A 150 W xenon lamp, 20 mm across at its bulb, stands upright in a duct 80 mm wide and 62 mm deep, where a fan draws about 25 m³/h past it; this part surrounds the bulb, takes up its heat and lets one beam out to the front. From the lamp's axis and the top of the 50 mm square ceramic base below, the arc is 20 mm up, the condenser's 22 mm clear opening lies 29 mm in front and its mount begins at 26 mm. M4 screws come up through the base at (-20, -20) and (20, 20), right and rearward, a light baffle stands on M3 spacers at the same two places on top, and a long key must pass down the duct at (-34, ±25) and (34, 25); 1,000 a year.

The section is the same all the way up, so a finned aluminium extrusion, sawn to 85 mm, gives the whole shape. Aluminium spreads the arc's heat to fins that run along the air stream.

The body is 50 mm square with 4 mm walls, which leaves 11 mm round the bulb and 1 mm to the condenser's mount. Six fins on each side, 12 mm long, add 12 x 2 x 12 x 85 = 24,500 mm² to the plain outside of 17,000 mm². They end 3 mm from the duct, and they keep to the middle 34 mm of each side, so the key passes in the corners.

The light cone that fills the condenser is 22 x 25 / 29 = 19 mm wide at the outer face. A 20 mm hole lets it through and little else.

Inside, the corners are cut off at 45°. This leaves metal for the threads, M4 below and M3 on top, with about 2 mm between the M4 thread and the hot space.

The model, in CadQuery:

```python
"""Lamp house. A finned extrusion, standing on z = 0."""

import cadquery as cq

BEAM_Z = 185
BENCH_Z = 145
BEAM_H = BEAM_Z - BENCH_Z
HOUSE = 50
HOUSE_H = 85
FIN = 12
HOUSE_SCREWS = [(-20, -20), (20, 20)]
PLINTH = 20
PITCH = {2: 0.4, 2.5: 0.45, 3: 0.5, 4: 0.7, 5: 0.8, 8: 1.25}


def boss(d, z0, z1, at):
    """Circles of d at z0, drawn to z1."""
    return cq.Workplane("XY", origin=(0, 0, z0)).pushPoints(at).circle(d / 2).extrude(z1 - z0)


def tapped(d, z0, z1, at):
    """Blind threads from z0 to z1, drilled three pitches deeper."""
    drilled = z1 + 3 * PITCH[d] * (1 if z1 > z0 else -1)
    return boss(d, z0, z1, at).union(boss(d - PITCH[d], z0, drilled, at))


half = HOUSE / 2
bore = (
    cq.Workplane("XY")
    .polyline([
        (half - 4, 13), (13, half - 4), (-13, half - 4), (4 - half, 13),
        (4 - half, -13), (-13, 4 - half), (13, 4 - half), (half - 4, -13),
    ])
    .close()
    .extrude(HOUSE_H)
)
fins = cq.Workplane("XY").rarray(1, 6.4, 1, 6).rect(HOUSE + 2 * FIN, 2.2).extrude(HOUSE_H)
beam_hole = (
    cq.Workplane("XZ", origin=(0, -half, BEAM_H - PLINTH))
    .circle(10)
    .extrude(-half)
)

result = (
    cq.Workplane("XY")
    .rect(HOUSE, HOUSE)
    .extrude(HOUSE_H)
    .union(fins)
    .cut(bore)
    .edges("|Z")
    .fillet(1)
    .cut(beam_hole)
    .cut(tapped(4, 0, 12, HOUSE_SCREWS))
    .cut(tapped(3, HOUSE_H, HOUSE_H - 8, HOUSE_SCREWS))
)
```
